A motor's upright rotor turns at 3,500 rpm under the crank of a scroll compressor. The crank and its balance weight leave a couple, and one more weight under the rotor must cancel it.

- Unbalance: 1.6 to 1.8 kg mm toward the crank pin (+x).
- Seat: the flat lower face of the rotor's end ring, 44 mm bore and 94 mm outside. Call it z = 0. It has six M4 threads on a 60 mm circle, every 60° from +x.
- A 25 mm shaft passes through the middle.
- Room: the fixed winding round it is 101 mm across inside. A fixed bearing hub starts 15.5 mm below the seat.
- Surroundings: helium and polyglycol oil, up to 110 °C.
- Quantity: 1,200 a year.

Only material on the crank pin's side helps, so the weight is a half ring. Anything past the middle line would work against it.

I take 90 mm outside, which stays within the end ring and leaves over 5 mm to the winding. The bore is the ring's own 44 mm. In steel 4 mm thick this gives 7.85e-6 × 4 × 2/3 × (45³ − 22³) = 1.68 kg mm, or 1.65 after the screw holes. The three M4 × 10 screws, 1.9 g each, turn with it and add 0.0019 × (30 + 15 + 15) = 0.11, which makes 1.76 kg mm.

Three 4.5 mm holes at −60°, 0° and 60° meet threads in the ring. At 3,500 rpm the weight and its screws pull outward with 0.00176 × 367² = 237 N, or 79 N a screw. With 4 mm screw heads, 7.5 mm remains above the bearing hub.

The part is flat, so it is laser cut from S235 and deburred. Oil keeps it wet, so it needs no coating.

The model, in build123d:

```python
"""Trim weight. Under the rotor, on the crank pin's side: takes out the couple that the balance weight leaves.
Here z = 0 is its underside; its top, at z = 4, meets the end ring."""

import math
from types import SimpleNamespace as Sizes
from build123d import *

CUT = Mode.SUBTRACT
CLEAR = {3: 3.4, 4: 4.5, 5: 5.5, 6: 6.6, 8: 9.5}  # clearance holes
ROTOR = Sizes(d=95, bars=28, head=5.2, head_r=44, root=4, root_r=39, ring_in=44, ring_out=94, ring=8.5, spigot=73.6, proud=2, play=0.2)
TRIM = Sizes(outer=90, t=4, circle=60, angles=(-60, 0, 60), screw=(4, 10))


def rod(d, z0, z1, at=((0, 0),), mode=Mode.ADD):
    """Round steps along z."""
    with Locations(*[(x, y, (z0 + z1) / 2) for x, y, *_ in at]):
        Cylinder(d / 2, abs(z1 - z0), mode=mode)


def bore(d, z0, z1, at=((0, 0),)):
    rod(d, z0, z1, at, CUT)


def circle_of(d, angles):
    return [(d / 2 * math.cos(math.radians(a)), d / 2 * math.sin(math.radians(a))) for a in angles]


TRIM_SCREWS = circle_of(TRIM.circle, TRIM.angles)

with BuildPart() as part:
    with BuildSketch():
        Circle(TRIM.outer / 2)
        Circle(ROTOR.ring_in / 2, mode=CUT)
        Rectangle(TRIM.outer, TRIM.outer, align=(Align.MIN, Align.CENTER), mode=Mode.INTERSECT)
    extrude(amount=TRIM.t)
    bore(CLEAR[TRIM.screw[0]], 0, TRIM.t, TRIM_SCREWS)

result = part.part
```
